A saddle clamp tilts on a curved seat-post head and is locked by one M8 screw from below. A washer is needed between the screw's head and the post head.

- Post head's underside: a round face of 57 mm radius, its axis across the bicycle.
- That face has a slot for the screw, 9 mm wide across the bicycle and 18 mm long fore and aft.
- The screw and washer move 5 degrees each way along the curve. The face is free for about 12 mm ahead of the middle position.
- Screw: M8, head 13 mm across, pulled up to 10 kN.
- The screw's head must sit square at every tilt.
- Rain and road salt. One per bicycle, 20,000 a year.

The washer must match the curve on one side and give the screw a flat on the other. That section is constant across the bicycle, so I saw it from a 6061 extrusion, drill an 8.5 mm hole, tumble and anodise it.

The upper face is hollow, with a 57 mm radius, so it seats fully at every tilt. The lower face is flat. The washer is 3 mm thick in the middle.

It is 18 mm wide, so it bears 4.5 mm on each side of the slot. Over its length of 14 mm that makes 126 mm², and 10 kN presses with 79 MPa.

The length comes from the free face. Half of it is 7 mm and the tilt moves it 5 mm, which uses up the 12 mm ahead of the middle.

The part in FreeCAD (millimetres):

```python
"""Rocker washer."""

import FreeCAD as App
import Part
from FreeCAD import Vector

ROCKER_Z = 28
UNDER_R = 57
ROCKER_WASHER = (18, 14, 3)
HEAD_UNDER = ROCKER_Z - UNDER_R

width, length, thick = ROCKER_WASHER

rocker = Part.makeCylinder(
    UNDER_R, 2 * width, Vector(-width, 0, ROCKER_Z), Vector(1, 0, 0)
)

body = Part.makeBox(
    width, length, 2 * thick, Vector(-width / 2, -length / 2, HEAD_UNDER - thick)
)
x_edges = [e for e in body.Edges if abs(e.tangentAt(e.FirstParameter).x) > 0.99]
body = body.makeFillet(0.5, x_edges)

hole = Part.makeCylinder(4.25, 4 * thick, Vector(0, 0, HEAD_UNDER - 2 * thick))
body = body.cut(hole).cut(rocker)

result = body
Part.show(result)
```
